Inside a small reaction wheel, a ring-shaped circuit board lies on the metal floor of the housing, and something has to keep its solder joints from touching that floor. The well is 43.5 mm across, with a 19 mm boss in its middle. Two M1.6 screws, 18 mm either side of the centre, go through the 1 mm board into the floor. The board covers the ring from 19.6 to 43 mm in diameter.

The supply is 8.3 V at most. The board's top should stay within 1.4 mm of the floor, because a rotor turns above it. Vacuum, no movement. We need 30 a year.

At 8.3 V almost any plastic film insulates; what matters is that a trimmed solder joint doesn't poke through. PET sheet of 0.25 mm is tough enough for that and puts the board's top at 1.25 mm, inside the 1.4 allowed.

The ring covers all of the board, from 19.6 to 43 mm, so no copper at its rims faces bare metal. It still drops into the well with 0.25 mm of room outside and 0.3 mm round the boss. Two 1.8 mm holes pass the board's own screws, which clamp the film, so it needs no glue. Thirty a year don't pay for a punch, so a laser cuts them from sheet.

CAD program (build123d, mm):

```python
"""Driver film."""

from build123d import *

CLEARANCE = {1.6: 1.8, 2: 2.2, 2.5: 2.7, 3: 3.2}
DRIVER_D = 43
DRIVER_BORE = 19.6
DRIVER_SCREW_R = 18
FILM_T = 0.25
ON_BASE = (Align.CENTER, Align.CENTER, Align.MIN)
CUT = Mode.SUBTRACT


def on(z, points):
    return [(x, y, z) for x, y in points]


def disc(d, z0, z1, places=((0, 0),), mode=Mode.ADD):
    with Locations(*on(z0, places)):
        Cylinder(d / 2, z1 - z0, align=ON_BASE, mode=mode)


DRIVER_SCREWS = [(0, -DRIVER_SCREW_R), (0, DRIVER_SCREW_R)]
thick = FILM_T

with BuildPart() as part:
    disc(DRIVER_D, 0, thick)
    disc(DRIVER_BORE, 0, thick, mode=CUT)
    disc(CLEARANCE[1.6], 0, thick, DRIVER_SCREWS, CUT)

result = part.part
```
